A stepper motor's rotor has four ring magnets, each 2 mm thick and 45 mm across, magnetised along the axis. Each sits between two toothed cores, and the two must stand half a tooth apart. We want one core design for both places. The eight cores and four magnets together fill 88 mm of shaft.

Shaft: a 20.02 mm seat for a press fit, with one straight key through all the cores. The key is 5 mm wide and its top is 11.7 mm from the axis.

Stator: 48 mm bore. Play and run-out need a radial gap of 0.1 mm. There are 200 steps a revolution, four to a rotor tooth.

The motor's 12 N m makes 1.5 N m a core. Flux in the teeth alternates as they pass the poles, at up to 1,000 rpm. We need 240,000 a year.

Four steps a tooth make 50 teeth, at a pitch of 7.2°. The flux in them changes constantly, so the core is a stack of interlocked 0.5 mm stampings in electrical steel, 10 mm long.

The keyway makes one part serve both places. Its centre lies 1.8°, a quarter tooth, from the middle of a tooth gap. Turn the core over on the same key and its teeth move by 3.6°, half a pitch.

The gaps are 1.8 mm wide at the rim and 1.2 mm deep, with flanks at 25°, so that the teeth widen toward their roots and carry more flux.

The bore is honed to 20 mm for a 0.02 mm press fit. The teeth are then ground on an arbor to 47.8 mm, true to the bore, since the gap allows no run-out to spare. The keyway has 0.04 mm of play across the key and 0.5 mm above it.

The model, in CadQuery:

```python
"""Rotor core. The keyway lies a quarter tooth off a gap, so that a core turned over stands half a tooth from its mate."""

import math
import cadquery as cq

BORE = 48
TOOTH_DEPTH, TOOTH_FLANK, TOOTH_ROOT_R = 1.2, 25, 0.3  # stator and rotor teeth widen toward their roots
AIR_GAP = 0.1  # takes the play and run-out of spigot, pocket, bearing, seat and core
ROTOR_D = BORE - 2 * AIR_GAP
TEETH, TOOTH_GAP = 50, 1.8
CORE_L = 10
CORE_BORE = 20
KEY_W = 5
INDEX_H = 3
INDEX_FLOOR = 8.7
CORE_KEY_PLAY = 0.04


def slope(degrees):
    return math.tan(math.radians(degrees))


def tooth_gap(width):
    """The gap between two teeth. It has this width at their tips, at x = 0, and narrows along x."""
    flare = TOOTH_DEPTH * slope(TOOTH_FLANK)
    wide, narrow = width / 2 + flare, width / 2 - flare
    return (
        cq.Workplane("XY")
        .polyline([(-TOOTH_DEPTH, -wide), (TOOTH_DEPTH, -narrow), (TOOTH_DEPTH, narrow), (-TOOTH_DEPTH, wide)])
        .close()
        .extrude(CORE_L / 2, both=True)
        .edges("|Z and >X")
        .fillet(TOOTH_ROOT_R)
    )


def keyed_bore(diameter, play):
    key = (
        cq.Workplane("XY")
        .box(INDEX_FLOOR + INDEX_H + 0.5, KEY_W + play, CORE_L, centered=(False, True, True))
        .edges("|Z")
        .fillet(0.4)
    )
    return cq.Workplane("XY").circle(diameter / 2).extrude(CORE_L / 2, both=True).union(key)


stock = 0

gap = tooth_gap(TOOTH_GAP).rotate((0, 0, 0), (0, 0, 1), 180).val()
gaps = (
    cq.Workplane("XY")
    .polarArray(ROTOR_D / 2, 90 / TEETH, 360, TEETH)
    .eachpoint(lambda loc: gap.moved(loc))
)

core = (
    cq.Workplane("XY")
    .circle(ROTOR_D / 2 + stock)
    .extrude(CORE_L / 2, both=True)
    .cut(keyed_bore(CORE_BORE - 2 * stock, CORE_KEY_PLAY))
    .cut(gaps)
)

result = core
```
